A narrow tower on a pipetting robot's head hides the drive that lifts its gripper. The tower needs a top that sheds drips and lets warm air out. Sizes are from the tower's left front corner, seen from the front.

- Tower: 85 mm wide, 3 mm walls, front corners of 13 mm radius. The top is to be covered back to 149 mm.
- Heat: a 4 W motor, 50 to 78 mm across and 98 to 126 mm back, and a circuit board inside.
- A cable chain rises through the top. Its leg fills 42 to 58 mm across and 98 to 130 mm back, and it arches over to the right.
- The upper tower, with its top fixed to it, must pull off forwards while the chain stays in place.
- Seen at eye level beside white covers; wiped with ethanol.
- 150 a year, with no budget for a mould.

A crown, sloping sides and a cut-out in one shell, at 150 a year and without a mould, point to printing. The cap is PA12, sintered from white powder and glued to the tower's rim.

It rises 15 mm while its sides draw in by 4 to 12 mm, so drips run off them. The shell is 3 mm thick at the top; its sloping sides are 2.3 to 2.8 mm.

A flat top would hold drips over 70 x 129 mm, and slots in it would drain them into the tower. So the top has no slots and is crowned by about 5 mm from side to side. The ridge runs into the cut-out, so the top falls away from it to the left and the right.

The rear is cut away from 40 to 60 mm across and from 87 mm back, and open behind. Cut away as far as the right edge, it would lie open above the motor's whole width of 28 mm; now it does so above 10 mm. The chain's leg clears it by 2 mm on each side, and the tower slides forwards past it, the strip on the right passing under the chain's arch. The air leaves beside the leg, through 20 x 62 mm less the leg's 16 x 32 mm, about 730 mm².

Drips can still fall in there. Those off the cap's rear slope fall just in front of the plate that carries the chain, as the tower has no back wall. The cap alone doesn't keep them off the motor and the board. A tray below the chain's end is therefore asked of the head's designer: 1 mm sheet, from 4 to 63 mm across, so that it covers the whole board, and from 84 mm back to that plate, with its floor 36 mm below the tower's rim, just above the board. It needs a 5 mm lip in front and at the sides; its back turns up behind the chain's bracket and is held by the bracket's screw. The chain's cables dip to the tray's floor, where drips leave them, and are then led over the right lip. To the right of the tray, drips off the rear slope still run down the plate, 23 mm behind the motor. The tray stays on the head when the tower comes off.

The part in CadQuery (millimetres):

```python
"""Tower cap, in the robot's coordinates: the tower's left front corner is at x = -200, y = 476, and its rim at z = 670."""

import cadquery as cq

WALL = 3
CAP_Z = 685  # the crown's ridge
CROWN_R = 140  # falls by about 5 to either side
TOWER_X, TOWER_FRONT, TOWER_Z = (-200, -115), 476, (400, 530, 670)


def outline(z, xs, ys, front, back):
    """A rectangle at height z, with one radius for its front corners and one for its back corners."""
    (x0, x1), (y0, y1) = xs, ys
    return (
        cq.Workplane("XY", origin=(0, 0, z))
        .moveTo(x0 + front, y0)
        .lineTo(x1 - front, y0)
        .tangentArcPoint((front, front))
        .lineTo(x1, y1 - back)
        .tangentArcPoint((-back, back))
        .lineTo(x0 + back, y1)
        .tangentArcPoint((-back, -back))
        .lineTo(x0, y0 + front)
        .tangentArcPoint((front, -front))
        .close()
        .val()
    )


def dome(xs, ys, levels, radii, inset=0):
    """A loft through rounded plans, cut off by the crown; each level is z and how far left, right, front and back are drawn in."""
    plans = []
    for z, left, right, front, back in levels:
        plans.append(
            outline(
                z,
                (xs[0] + left + inset, xs[1] - right - inset),
                (ys[0] + front + inset, ys[1] - back - inset),
                *[max(r - inset - left / 2, 1) for r in radii],
            )
        )
    axis = cq.Workplane("XZ", origin=(sum(xs) / 2, ys[1] + 1, CAP_Z - CROWN_R))
    crown = axis.circle(CROWN_R - inset).extrude(ys[1] - ys[0] + 2)
    return cq.Workplane(obj=cq.Solid.makeLoft(plans)).intersect(crown)


# the sides run on 5 above the ridge, so that the crown cuts them all round
form = TOWER_X, (TOWER_FRONT, 625), [(TOWER_Z[2], 0, 0, 0, 0), (CAP_Z + 5, 12, 8, 11, 16)], (13, 6)

# 2 mm wider than the chain's leg on each side, and open to the back, so that the tower comes off past the chain
opening = cq.Workplane("XY", origin=(-160, 563, 0)).box(20, 77, 700, centered=False)

result = (
    dome(*form)
    .cut(dome(*form, WALL))
    .cut(opening)
)
```
